This is the turning shell of a serving robot's wheel motor. It joins tyre, magnets and outer bearing, and turns about a fixed axle. Distances run along the axle from the tyre's middle, outward positive.

- Tyre: rubber, 140 mm bore, from −22 to 22 mm, bonded on.
- Magnet ring: 123.94 mm outside, from −12 to 14 mm, bonded in.
- Bearing 6002, 32 mm outside, from 9 to 18 mm. Its outer ring turns under a load of fixed direction.
- Axle: ends at 17.5 mm.
- Cover: meets the drum at −19 mm with a 123.94 mm spigot, 6 mm long, that carries a seal. Six M4 × 12 screws on a 132 mm circle pass 5 mm of cover.
- Load: 200 N on the tyre, three times that on door sills, and 15 N m of torque.
- Wet floors; the outer side must be closed.
- Yearly need: 4,800.

A closed cup with a bearing boss inside suits casting: turned from the solid, most of a 146 mm bar would become chips. At 4,800 a year a permanent mould in A356 pays. Tyre seat, magnet seat and bearing seat are then turned in one chucking, so they run true to each other.

The wall between the 124 mm bore and the 140 mm tyre seat is 8 mm thick, which leaves 2 mm on each side of the M4 threads. They are 9 mm deep; the screws use 7.

A shoulder at 14 mm places the magnets. A 146 mm lip on the outer side gives the tyre a stop when it is bonded on. At 15 N m the tyre's bond carries 15/0.07 = 214 N over some 18,000 mm², about 0.01 MPa.

Because the bearing's outer ring turns under the load, a loose one would creep. Its seat is 0.015 mm under size. Behind it a recess keeps the bearing's inner ring off the 5 mm web that closes the drum.

The part in CadQuery (millimetres):

```python
"""Drum."""

import math
import cadquery as cq

TYRE_W = 44
DRUM_D = 140
MAGNET_D, HUB_PCD, HUB_SCREWS, HUB_JOINT = 124, 132, 6, -19
OUTER_BEARING = (15, 32, 9, 9)
BEARING_GRIP = 0.015  # the outer rings turn under the load, so their seats are tight (N7)


def turned(profile):
    """A body of revolution about z from (diameter, z) points."""
    return cq.Workplane("XZ").polyline([(d / 2, z) for d, z in profile]).close().revolve(360, (0, 0, 0), (0, 1, 0))


DRUM_FACE, DRUM_FLOOR, DRUM_LIP, MAGNET_Z = 25, 20, 146, (-12, 14)
HUB_TAPPED, HUB_DRILLED = 9, 12
HUB_HOLES = [(HUB_PCD / 2 * math.cos(2 * math.pi * k / HUB_SCREWS), HUB_PCD / 2 * math.sin(2 * math.pi * k / HUB_SCREWS)) for k in range(HUB_SCREWS)]


def drum_web():
    """The drum's inside as cast, from the magnets' shoulder to the bearing's boss."""
    _, d, _, z = OUTER_BEARING
    return [(MAGNET_D - 5, MAGNET_Z[1]), (MAGNET_D - 5.6, DRUM_FLOOR), (d + 13.2, DRUM_FLOOR), (d + 12, z)]


def floor_edges(body, inner, outer):
    """The circles on the drum's floor with radii between inner and outer."""
    return body.edges("%CIRCLE").filter(lambda e: abs(e.Center().z - DRUM_FLOOR) < 0.01 and inner < e.radius() < outer)


_, d, width, z = OUTER_BEARING
lip, seat = TYRE_W / 2, d - BEARING_GRIP
drum = turned([(0, DRUM_FACE), (DRUM_LIP, DRUM_FACE), (DRUM_LIP, lip), (DRUM_D, lip), (DRUM_D, HUB_JOINT + 0.5), (DRUM_D - 1, HUB_JOINT), (MAGNET_D + 1, HUB_JOINT),
               (MAGNET_D, HUB_JOINT + 1), (MAGNET_D, MAGNET_Z[1]), *drum_web(), (seat + 1, z), (seat, z + 0.5), (seat, z + width), (d - 5, z + width), (d - 5.4, DRUM_FLOOR), (0, DRUM_FLOOR)])
drum = floor_edges(drum, d / 2, MAGNET_D / 2).fillet(3)
drum = floor_edges(drum, 0, d / 2).fillet(1.6)

screw_hole = turned([(0, 0), (4, 0), (4, HUB_TAPPED), (3.3, HUB_TAPPED), (3.3, HUB_DRILLED), (0, HUB_DRILLED + 1)])
for x, y in HUB_HOLES:
    drum = drum.cut(screw_hole.translate((x, y, HUB_JOINT)))

result = drum
```
